Everything in an indoor transport robot that weighs 50 kg and carries 100 kg stands on this base or hangs from it; 500 are needed a year. From a datum on the centreline at mid-length, y rearward, two 30 mm square rails are welded on top at x ±105, and four wheel-arm brackets, 42 mm across by 32 mm, underneath at x ±142, y -114 and 125, each passing up to 740 N. The underside is 102 mm above the ground. Tyres 165 x 44 mm come up through it at x ±189, y 20, on axles 82.5 mm high, as do moving caster plates 72 mm square at x ±176, y -202 and 244. A scanner on an 82 mm square foot enters from below at y -275, with its plugs behind it. A battery pan (x ±66, y 20 and 244) and a motor driver (x ±70, y -152 and -92) are held by M4 screws from above, and the surrounding shell leaves 466 x 695 mm. Over each wheel-arm bracket two gussets, welded on top, reach 43 mm out from the rail. M4 screws also hold two sonar brackets from above (x ±100.1, y -288.5 and x ±135.9, y -284.1) and the scanner's plate from below (x ±50, y -275). Through 5 mm holes, M4 screws from below hold the shell (x ±180.1, y -91.8 and x ±150, y 333), and 4.2 mm tapping screws the bumper (x ±66, y -228 and x ±196, y -270). The motors' leads come up through grommets in 20 mm holes at x ±50, y -45.

The base must take welded brackets and still leave room for six wheels and their arms, so I cut it from 4 mm S235 plate by laser: one flat piece, no tool, and thick enough to tap M4.

The drive wheels and rear casters share one notch a side, open to the edge, from y -69 to 289. A tongue 60 mm wide reaches into it above the rear bracket. It ends at x 163, flush with the bracket and 4 mm short of the tyre. The front casters get closed wells of 96 x 115 mm, which leave a strip of plate along the outside.

The scanner's opening is 82.5 mm square, 0.5 mm over its foot, and a 54 mm wide bay behind it lets the plugs through. Two windows under the battery and one under the driver save about 1.1 kg, and the parts above close them. The outline stays 5 mm inside the shell at the sides and tail.

The part in CadQuery (millimetres):

```python
"""Floor plate."""

import math
import cadquery as cq

LENGTH = 704
WIDTH = 470
HALF_W, NOSE_Y, TAIL_Y = WIDTH / 2, -LENGTH / 2, LENGTH / 2
SIDES = (-1, 1)  # signs of x: -1 is the robot's right, 1 its left
CORNER_R, BOW_R, BOW_FLAT = 42, 1000, 20
SHELL_T = 2
SLOT_Y = -78
SLOT_SWEEP = 35
SHELL_IN = HALF_W - SHELL_T
SONAR_X, SONAR_Y, SONAR_Z, SONAR_YAW = 123, -327, 138, 7
LIDAR_Y = -275
LIDAR_CASE_W = 80
FLOOR_Z, FLOOR_T, FLOOR_INSET = 102, 4, 7
FLOOR_TOP = FLOOR_Z + FLOOR_T
TUBE = 30
SILL_X = 105
LUG_HOLE = 17
LUG_FRONT_X, LUG_REAR_X = 191, 150
Z_AXIS = (0, 0, 1)
LUGS = [cq.Location((s * LUG_FRONT_X, SLOT_Y - (SHELL_IN - LUG_FRONT_X) * math.tan(math.radians(SLOT_SWEEP)), FLOOR_TOP), Z_AXIS, s * SLOT_SWEEP) * cq.Location((0, SHELL_T, 0)) for s in SIDES]
LUGS += [cq.Location((s * LUG_REAR_X, TAIL_Y - SHELL_T, FLOOR_TOP), Z_AXIS, 180) for s in SIDES]
LUG_SCREWS = [(lug * cq.Location((0, LUG_HOLE, 0))).toTuple()[0][:2] for lug in LUGS]
POSTS = [(s * x, y) for s in SIDES for x, y in ((66, -228), (196, -270))]
CLEVIS_YS = (-114, 125)
PIVOT_LEAD = 18  # the front pins lie ahead of their clevises' webs, so that the tail stays down under the brakes
PIVOT_YS = (CLEVIS_YS[0] - PIVOT_LEAD, CLEVIS_YS[1])
GUSSET_L = 43
CLEVIS_W = 32
WELL_X, WELL_YS, TONGUE_X, TONGUE_W = 121, (-69, 289), SILL_X + TUBE / 2 + GUSSET_L, 60  # the wheels' opening in the floor, and the tongue in it that carries the rear pivot
CASTER_WELL_X, CASTER_WELL_YS = (WELL_X, 217), (-245, CLEVIS_YS[0] - CLEVIS_W / 2)
GROMMETS = [(s * 50, -45) for s in SIDES]
GROMMET_HOLE = 20
BATTERY_W = 164
BATTERY_Y = 132
BATTERY_SCREWS = [(i * 66, j * 112) for i in SIDES for j in SIDES]
DRIVER_Y, DRIVER_SIZE, DRIVER_SCREWS = -122, (150, 97, 31), [(i * 70, j * 30) for i in SIDES for j in SIDES]
LIDAR_PLATE_SCREWS = [(s * 50, 0) for s in SIDES]
LIDAR_PILOT = LIDAR_CASE_W + 2
LIDAR_PLAY = 0.5
LIDAR_PLUG_WAY = (54, 62)
SONARS = [cq.Location((s * SONAR_X, SONAR_Y, SONAR_Z), Z_AXIS, s * SONAR_YAW) for s in SIDES]
SONAR_FOOT_SCREWS = [(-18, 41), (18, 41)]


def about(middle, size):
    return middle - size / 2, middle + size / 2


def moved(points, x=0, y=0):
    return [(u + x, v + y) for u, v in points]


def pads(size, r, at):
    """Rectangles with corner radius r, as thick as the floor."""
    return (
        cq.Workplane("XY", origin=(0, 0, FLOOR_Z))
        .pushPoints(at)
        .rect(*size)
        .extrude(FLOOR_T)
        .edges("|Z")
        .fillet(r)
    )


BOW_ANGLE = math.asin((HALF_W - CORNER_R) / math.hypot(BOW_R - CORNER_R, BOW_FLAT)) - math.atan2(BOW_FLAT, BOW_R - CORNER_R)


def plan(nose, inset=0, tail=TAIL_Y):
    """The robot's outline from above: bowed front, straight sides, round corners."""
    r = CORNER_R - inset
    sin, cos = math.sin(BOW_ANGLE), math.cos(BOW_ANGLE)
    bow_x, bow_y = (BOW_R - inset) * sin, nose + BOW_R - (BOW_R - inset) * cos
    flat_x, flat_y = bow_x + BOW_FLAT * cos, bow_y + BOW_FLAT * sin
    side_x, side_y = HALF_W - inset, flat_y + r * cos
    return (
        cq.Workplane("XY", origin=(0, 0, FLOOR_Z))
        .moveTo(-bow_x, bow_y)
        .threePointArc((0, nose + inset), (bow_x, bow_y))
        .lineTo(flat_x, flat_y)
        .tangentArcPoint((side_x, side_y), relative=False)
        .lineTo(side_x, tail - CORNER_R)
        .tangentArcPoint((HALF_W - CORNER_R, tail - inset), relative=False)
        .lineTo(CORNER_R - HALF_W, tail - inset)
        .tangentArcPoint((-side_x, tail - CORNER_R), relative=False)
        .lineTo(-side_x, side_y)
        .tangentArcPoint((-flat_x, flat_y), relative=False)
        .close()
    )


def sonar_foot_screws():
    return [(place * cq.Location((x, y, 0))).toTuple()[0][:2] for place in SONARS for x, y in SONAR_FOOT_SCREWS]


FLOOR_TAPS = moved(BATTERY_SCREWS, y=BATTERY_Y) + moved(DRIVER_SCREWS, y=DRIVER_Y) + moved(LIDAR_PLATE_SCREWS, y=LIDAR_Y) + sonar_foot_screws()

(front, rear), (near, far) = WELL_YS, about(PIVOT_YS[1], TONGUE_W)
well = (
    cq.Workplane("XY", origin=(0, 0, FLOOR_Z))
    .polyline([(HALF_W, front), (WELL_X, front), (WELL_X, near), (TONGUE_X, near), (TONGUE_X, far), (WELL_X, far), (WELL_X, rear), (HALF_W, rear)])
    .close()
    .extrude(FLOOR_T)
    .edges("|Z and (not >X)")
    .fillet(6)
)

floor = (
    plan(NOSE_Y + 3, FLOOR_INSET)
    .extrude(FLOOR_T)
    .cut(well)
    .cut(well.mirror("YZ"))
    .cut(pads([b - a for a, b in (CASTER_WELL_X, CASTER_WELL_YS)], 4, [(s * sum(CASTER_WELL_X) / 2, sum(CASTER_WELL_YS) / 2) for s in SIDES]))
    .cut(pads((BATTERY_W - 20, 92), 15, [(0, BATTERY_Y + k * 56) for k in SIDES]))  # the battery tray and the driver's base shut these windows
    .cut(pads([v - 26 for v in DRIVER_SIZE[:2]], 10, [(0, DRIVER_Y)]))
    .cut(pads((LIDAR_PILOT + LIDAR_PLAY,) * 2, 4, [(0, LIDAR_Y)]))
    .cut(pads(LIDAR_PLUG_WAY, 4, [(0, LIDAR_Y + LIDAR_PLUG_WAY[1] / 2)]))
)
floor = (
    floor.copyWorkplane(cq.Workplane("XY", origin=(0, 0, FLOOR_TOP)))
    .pushPoints(FLOOR_TAPS)
    .hole(4)
    .pushPoints(LUG_SCREWS + POSTS)
    .hole(5)
    .pushPoints(GROMMETS)
    .hole(GROMMET_HOLE)
)

result = floor
```
